The screw cap of a drone's spray tank must seal against splashing detergent or thinned water-based paint, though the tank is vented and holds no pressure. When the cap is tight, its flat floor stands 1.6 mm above the neck's rim, a ring 87.4 mm inside and 92.2 mm outside; the cap's bore at the floor is 94 mm, and the seal must stay in the cap when it is taken off for filling. We need 1,000 a year.

EPDM stands water, detergent and weather, and a flat ring die-cut from sheet is the cheapest seal for two flat faces.

The sheet is 2 mm thick. In the 1.6 mm gap it is squeezed by 0.4 mm, or 20%, which closes against splashes without making the cap hard to turn by hand.

The outside is 94.8 mm, 0.8 mm over the cap's bore. The ring is therefore pressed in and stays there without glue, and can be picked out when worn.

The inside is 83 mm. That leaves the rubber 2.2 mm past the rim's inner edge all round, so the full 2.4 mm land still seals if the ring sits off centre.

The model, in build123d:

```python
"""Filler gasket."""

from build123d import *

SUB = Mode.SUBTRACT
RUBBER_GRIP = 0.8  # how tight rubber is pushed on or in, on the diameter
FILLER_D = 100
FILLER_PITCH = 6
FILLER_BORE = 88
SEAL_T = 2
FILLER_GASKET = (FILLER_D - FILLER_PITCH + RUBBER_GRIP, FILLER_BORE - 5, SEAL_T)


def tube(d, bore, length):
    with BuildPart() as part:
        with BuildSketch():
            Circle(d / 2)
            Circle(bore / 2, mode=SUB)
        extrude(amount=length)
    return part.part


result = tube(*FILLER_GASKET)
```
